This wheel guides one side of a floor-running gantry; the other side floats. Two go in each machine, 50 a year.

It runs on a flat-topped rail bar, 25.4 mm wide and 22 mm high. The axle's centre is 80 mm above the rail top. The axle is 30 mm, with an 8 × 7 mm key 40 mm long, centred on the wheel. Circlips on the axle leave 56.4 mm for the wheel. The bearing plates on either side are 70 mm apart, and the beam above is 211 mm over the rail.

Load is 6 kN down, up to 7 kN sideways when the machine skews, and 216 N·m peak torque. Speed is 11 m/min. The rail is wet and gritty, and its joints aren't perfect, so leave a few millimetres of side play.

Guiding both ways on one rail calls for two flanges. I turn the wheel from C45 bar: a 160 mm tread between 180 mm flanges, 56 mm wide, which leaves 0.4 mm between the circlips.

The groove is 29 mm at the tread, so the wheel has 3.6 mm of play in all. It opens to 33 mm at the tips, which leads the wheel back over a poor joint. The flanges are 13.5 mm thick at the root.

Line contact under 6 kN gives 0.418 × √(6,000 × 210,000 / (25.4 × 80)) = 329 MPa, which C45 takes well. The keyway is broached through. Peak torque presses the key with 14.4 kN on 32 × 3 mm, or 150 MPa.

Six 32 mm holes on a 96 mm circle remove 2.1 kg and leave 16 mm under the tread. The keyway lies midway between two of them.

CAD program (CadQuery, mm):

```python
"""Wheel."""

import cadquery as cq

SHAFT = 30
KEY_W = 8
KEY_ROOM = 3.3
WHEEL_D, WHEEL_FLANGE, WHEEL_W = 160, 180, 56
WHEEL_GROOVE = 29
WHEEL_HOLE, WHEEL_HOLES_R = 32, 48


def wheel_profile(wide):
    half, tread, tip, groove, bore = WHEEL_W / 2, WHEEL_D / 2, WHEEL_FLANGE / 2, wide / 2, SHAFT / 2
    upper = [(tread, groove), (tip, groove + 2), (tip, half - 1), (tip - 1, half), (bore + 0.5, half), (bore, half - 0.5)]
    return [*[(r, -z) for r, z in upper[::-1]], *upper]


def flanged_wheel(groove):
    keyway = cq.Workplane("XY").box(SHAFT / 2 + KEY_ROOM, KEY_W, WHEEL_W, centered=(False, True, True))
    holes = (
        cq.Workplane("XY", origin=(0, 0, -WHEEL_W / 2))
        .polarArray(WHEEL_HOLES_R, 30, 360, 6)
        .circle(WHEEL_HOLE / 2)
        .extrude(WHEEL_W)
    )
    return (
        cq.Workplane("XZ")
        .polyline(wheel_profile(groove))
        .close()
        .revolve(360, (0, 0, 0), (0, 1, 0))
        .cut(keyway)
        .cut(holes)
    )


result = flanged_wheel(WHEEL_GROOVE)
```
